A bench bath needs an open vessel for heated water, with bottles lowered in from above.

Datum: centre of the rim's top face.

- Rim outside about 530 x 325 mm, to suit gastronorm 1/1 lids.
- It hangs on two painted ledges along the long sides, between x = 154 and 164 mm each side, 5 mm below the rim's top.
- A rack of 270 x 340 mm must reach the bottom.
- At least 22 litres with the water 15 mm below the rim.
- A 12 mm drain tube is welded in at (0, -142). It turns level on an 18 mm radius, with its centreline 218 mm below the rim.
- Two supports are spot-welded underneath; they need flat floor within x = ±55 and y = ±110 mm.
- Water up to 100 °C, detergent and ethanol; no crevices.
- 2,000 needed a year.

No crevices and 2,000 a year point to a drawn vessel; a welded box would have long seams to grind and test. I use 304 sheet, 0.8 mm thick.

The depth is 195 mm. That leaves 23 mm down to the drain's centreline, enough for its 18 mm bend, and holds about 25.6 litres at the stated level. The mouth is 300 x 503 mm. Corners of 32 mm at the mouth let the metal flow and are easy to wipe. The draw is still deep for such corners, so it is done in steps with an anneal between.

The walls taper by 1° to free the punch, below a 4 mm shoulder. The floor radius is 7 mm, so the floor stays flat to about ±136 x ±238 mm. Both supports fit, and the 270 mm rack reaches the bottom with 1 mm to spare on each side. A radius of 25 mm would be easier to draw, but the rack's square edges would land on it 6 mm up. The early draws keep 25 mm and the last one, after an anneal, sharpens it; that thins the floor's corners, so the first pressings must be cut up and measured there.

The rim turns down 5 mm, and the lip's edge stands on the ledges. The 12.2 mm drain hole is pierced last, as drawing would distort it.

CAD program (CadQuery, mm):

```python
"""Tank."""

from math import cos, radians, sin, tan
import cadquery as cq

RIM_Z, RIM_W, RIM_L, RIM_R, LIP = 255, 324, 528, 9, 5
TANK_T, TANK_DEPTH, TANK_TAPER = 0.8, 195, 1
MOUTH_W, MOUTH_L, MOUTH_R = 300, 503, 32
SHOULDER_DEPTH, SHOULDER = 27, 4
DIE_R, LIP_R, FLOOR_R = 4, 2.8, 7  # the floor radius leaves 272 mm flat across for the rack
PANEL_Y = 240
PANEL_DEPTH = 30
DRAIN_X = -130
DRAIN_Z = 37
KEYHOLE_DEPTH = 14
ELBOW_R = 18
ELBOW_TAIL = 10
OUTLET_D = 12.2
NIPPLE_L = 22
HOSE_R = 60
HOSE_TURN = 90
HOSE_END = 38
HOSE_GRIP = 18
SOCKET_Y = -PANEL_Y - PANEL_DEPTH + KEYHOLE_DEPTH
HOSE_AT = cq.Vector(DRAIN_X, SOCKET_Y + 16, DRAIN_Z)
HOSE_WAY = cq.Vector(sin(radians(HOSE_TURN)), cos(radians(HOSE_TURN)), 0)
HOSE_TO = (
    HOSE_AT
    + cq.Vector(HOSE_R, HOSE_END, 0)
    + cq.Vector(-HOSE_R * cos(radians(HOSE_TURN)), HOSE_R * sin(radians(HOSE_TURN)), 0)
    + HOSE_WAY * HOSE_END
)
OUTLET = HOSE_TO + HOSE_WAY * (NIPPLE_L - HOSE_GRIP + ELBOW_TAIL + ELBOW_R)


def rounded_block(z, width, length, radius, depth, taper=0):
    """A block with rounded corners that goes down from z and narrows by the taper."""
    outline = cq.Sketch().rect(width, length).vertices().fillet(radius)
    down = cq.Plane(origin=(0, 0, z), xDir=(1, 0, 0), normal=(0, 0, -1))
    return cq.Workplane(down).placeSketch(outline).extrude(depth, taper=taper)


def tank_form(t):
    """All that lies under the tank's wet face (t = 0) or its dry face (t = TANK_T); the rim is at z = 0."""
    step = -SHOULDER_DEPTH - t * tan(radians(22.5))
    well = step - SHOULDER
    width, length, radius = MOUTH_W + 2 * t, MOUTH_L + 2 * t, MOUTH_R + t
    return (
        rounded_block(-t, RIM_W - 2 * t, RIM_L - 2 * t, RIM_R - t, TANK_DEPTH + 20 - t)
        .edges(">Z")
        .fillet(LIP_R - t)
        .cut(rounded_block(0, width, length, radius, -step))
        .cut(rounded_block(step, width, length, radius, SHOULDER, 45))
        .cut(
            rounded_block(
                well,
                width - 2 * SHOULDER,
                length - 2 * SHOULDER,
                radius - SHOULDER,
                TANK_DEPTH + t + well,
                TANK_TAPER,
            )
        )
        # both bends of the shoulder
        .edges()
        .filter(lambda e: min(abs(e.Center().z - step), abs(e.Center().z - well)) < 0.01)
        .fillet(DIE_R)
        # the edge of the mouth
        .faces(">Z")
        .edges(cq.selectors.BoxSelector((-155, -256, -2), (155, 256, 2)))
        .fillet(DIE_R - t)
        # the floor
        .faces(cq.selectors.NearestToPointSelector((0, 0, -TANK_DEPTH - t)))
        .edges()
        .fillet(FLOOR_R + t)
    )


# the lip is trimmed
trim = (
    cq.Workplane("XY", origin=(0, 0, -LIP))
    .rect(RIM_W + 10, RIM_L + 10)
    .extrude(-RIM_Z)
    .cut(rounded_block(-LIP, RIM_W - 6, RIM_L - 6, RIM_R, RIM_Z))
)

outlet = (
    cq.Workplane("XY", origin=(OUTLET.x, OUTLET.y, -TANK_DEPTH))
    .circle(OUTLET_D / 2)
    .extrude(-2)
)

result = tank_form(0).cut(tank_form(TANK_T)).cut(trim).cut(outlet)
```
